A bar has to carry the bending of a drone's outer wing into its centre wing, and slide out for transport. The datum is the joint, at the spars' mid-height. Inboard, the bar enters a channel 81 mm high and 332 mm deep, open at the front, and two M10 bolts lock it from above at 140 and 295 mm.

Outboard, it is fixed to the 3 mm upright web of the outer spar by M10 bolts at 40, 80, 120, 285, 325 and 365 mm, on a line that rises 2.08°. It must end within 395 mm, where a rib stands. The joint carries 5.2 kN m and 3.5 kN at full flight load. Two go into each aircraft, 24 a year.

I mill the bar from 25 mm 7075-T6 plate, since it needs an accurate height inboard and an angled half outboard.

The inboard half is 80.9 mm high, which leaves 0.1 mm in the channel. It carries the moment by bearing on both flanges over 320 mm, so the two locking bolts only hold it in. Their threads go into the top edge, 22 mm deep. The inner corners are chamfered by 5 mm to find the channel.

Outboard, two groups of three bolts lie 245 mm apart. The moment puts 5,200 / 0.245 = 21 kN on each group, about 7 kN a bolt. The bar can taper here to 44 mm, as the moment passes into the spar. The holes are threaded right through, so no nuts are needed.

At the joint the stress is about 190 MPa, and at the bolt holes about 205, against a yield above 450. That leaves room for five lightening holes of 30 and 44 mm at mid-height.

CAD program (build123d, mm):

```python
"""Wing joiner."""

import math
from build123d import *

PITCH = {3: 0.5, 4: 0.7, 5: 0.8, 6: 1, 8: 1.25, 10: 1.5, 12: 1.75, 16: 2}
DIHEDRAL = 2.3
BAY = 1660
RIB = 3
PANEL = 2 * BAY + RIB
SPAR_Y = 25
SPAR_TIP_Y = 12
TONGUE, TONGUE_IN, TONGUE_OUT, TONGUE_BOLTS, TONGUE_SCREWS = 25, 320, 385, (40, 80, 120, 285, 325, 365), (140, 295)
TONGUE_SEAT = 81  # milled between the centre spar's flanges, 0.1 over the joiner
FLIP = Rot(180, 0, 0)
LOW = (Align.CENTER, Align.CENTER, Align.MIN)
SPAR_SLOPE = math.degrees(math.atan((SPAR_Y - SPAR_TIP_Y) / PANEL))


def ring(radius, count, start=0):
    return [(radius * math.cos(a), radius * math.sin(a)) for a in (math.radians(start + 360 * k / count) for k in range(count))]


def grid(dx, dy, nx=2, ny=2):
    return [(dx * (i - (nx - 1) / 2), dy * (j - (ny - 1) / 2)) for i in range(nx) for j in range(ny)]


def holes(d, *places):
    with Locations(*places):
        Circle(d / 2, mode=Mode.SUBTRACT)


def boss(d, z0, z1, *places, mode=Mode.ADD):
    """A cylinder from z0 to z1 along the z of each place."""
    with Locations(*[(p if isinstance(p, Location) else Pos(*p)) * Pos(0, 0, (z0 + z1) / 2) for p in places or [Pos()]]):
        Cylinder(d / 2, abs(z1 - z0), mode=mode)


def bore(d, z0, z1, *places):
    boss(d, z0, z1, *places, mode=Mode.SUBTRACT)


def drilled(d, depth, *places):
    """A blind hole down the z of each place, with the drill's point."""
    bore(d, -depth, 0, *places)
    with Locations(*[p * Pos(0, 0, -depth) * FLIP for p in places]):
        Cone(d / 2, 0, 0.3 * d, align=LOW, mode=Mode.SUBTRACT)


def tapped(d, depth, *places):
    drilled(round(d - PITCH[d], 1), depth + 3 * PITCH[d], *places)
    bore(d, -depth, 0, *places)


def tongue_bolts():
    return [ring(z, 1, DIHEDRAL - SPAR_SLOPE)[0] for z in TONGUE_BOLTS]


half = TONGUE_SEAT / 2 - 0.05
rise = TONGUE_OUT * math.tan(math.radians(DIHEDRAL - SPAR_SLOPE))
with BuildPart() as tongue:
    with BuildSketch() as outline:
        Polygon((-TONGUE_IN, -half), (10, -half), (TONGUE_OUT, rise - 22), (TONGUE_OUT, rise + 22), (10, half), (-TONGUE_IN, half), align=None)
        chamfer(outline.vertices().group_by(Axis.X)[0], 5)
        holes(44, *[(x - sum(TONGUE_SCREWS) / 2, 0) for x, _ in grid(62, 0, 2, 1)])
        holes(30, (-80, 0), *[ring(z, 1, DIHEDRAL - SPAR_SLOPE)[0] for z in (178, 228)])
        holes(10, *tongue_bolts())
    extrude(amount=TONGUE / 2, both=True)
    tapped(10, 22, *[Pos(-z, half, 0) * Rot(-90, 0, 0) for z in TONGUE_SCREWS])

result = tongue.part
```
